- Job: pulls a wall faucet's body onto the end of a supply coupling, and holds the faucet up.
- Datum: the body's inlet face. The inlet is tapped M24 × 1.5, 10.5 mm deep.
- A collar, 22.3 mm across, lies in the inlet. Its rim faces outward 7.4 mm inside the datum, and the nut must press on it.
- The coupling's neck, 18 mm in diameter, passes through the nut to the collar. The neck's thicker root begins 15.5 mm outside the datum.
- The joint must allow some later tightening.
- Loads: up to 40 Nm from a wrench, about 8.3 kN of thrust on the collar; 11 Nm of bending from the neck.
- In full view and often wiped; the nut stays outside the seal.
- 40,000 a year.

The nut must turn freely round the neck, push on the collar and give a wrench a grip. I turn it from 34 mm hexagon bar in free-cutting C360 brass, then polish and chrome it.

The M24 thread is on the outside, and its plain nose presses the collar's rim on a ring from 18.2 to 22 mm: 8.3 kN over 120 mm² is 69 MPa. The thread relief is the weakest section, 21.8 mm outside and 18.2 mm inside. The wrench's 40 Nm gives 38 MPa of shear there, and the bending at most 21 MPa.

The 18.2 mm bore is 22 mm long, so the neck can't rock much. The hexagon starts 1 mm clear of the body, which leaves the take-up. A dome brings the outer end down to 26 mm, and the nut ends 0.5 mm short of the neck's root.

The part in OpenSCAD (millimetres):

```openscad
/*
Union nut. Z points outward from the hexagon's inner face, which stands 1 mm outside the body's inlet face.

boss_y, union_y and collar_y are measured from the spout's axis; the inlet face is at boss_y.
*/

$fn = 96;

edge = 0.5;
play = 0.1;
gasket_squeezed = 1.6;
boss_y = 24;
union_af = 34;
union_y = 25;
union_hex_h = 11;
union_bevel = 1.5;
union_h = 14;
union_top_d = 26;
union_dome_r = 6;
union_thread = 24;
union_depth = 13;
union_relief_d = 21.8;
union_relief = 2;
neck_d = 18;
union_collar_h = 4;
collar_y = boss_y - union_depth + gasket_squeezed + union_collar_h;

function corners(af) = af / cos(30);

// Counterclockwise arc of radius r between two points, ends included.
function arc(from, to, r, steps = 16) =
    let (
        chord = to - from,
        l = norm(chord),
        centre = (from + to) / 2 + [-chord[1], chord[0]] / l * sqrt(r * r - l * l / 4),
        a = atan2(from[1] - centre[1], from[0] - centre[0]),
        b = atan2(to[1] - centre[1], to[0] - centre[0])
    )
    [for (i = [0 : steps]) centre + r * [cos(a + (b - a) * i / steps), sin(a + (b - a) * i / steps)]];

// Hexagon bar.
module hexagon(af) {
    cylinder(d = corners(af), h = 100, center = true, $fn = 6);
}

face = union_af - 2 * edge;
tips = corners(union_af);
nose = collar_y - union_y;
bore = neck_d / 2 + play;

// The bevel cones run on past the hexagon's tips and meet at half its height.
rim = face / 2 + (tips - face) / 2 * (union_hex_h / 2) / union_bevel;

module nut() {
    intersection() {
        rotate_extrude()
            polygon(concat(
                [
                    [bore, nose],
                    [union_thread / 2 - 2 * edge, nose],
                    [union_thread / 2, nose + 2 * edge],
                    [union_thread / 2, -union_relief],
                    [union_relief_d / 2, -union_relief],
                    [union_relief_d / 2, 0],
                    [face / 2, 0],
                    [rim, union_hex_h / 2]
                ],
                arc([face / 2, union_hex_h], [union_top_d / 2, union_h], union_dome_r),
                [
                    [bore + edge, union_h],
                    [bore, union_h - edge]
                ]
            ));
        hexagon(union_af);
    }
}

nut();
```
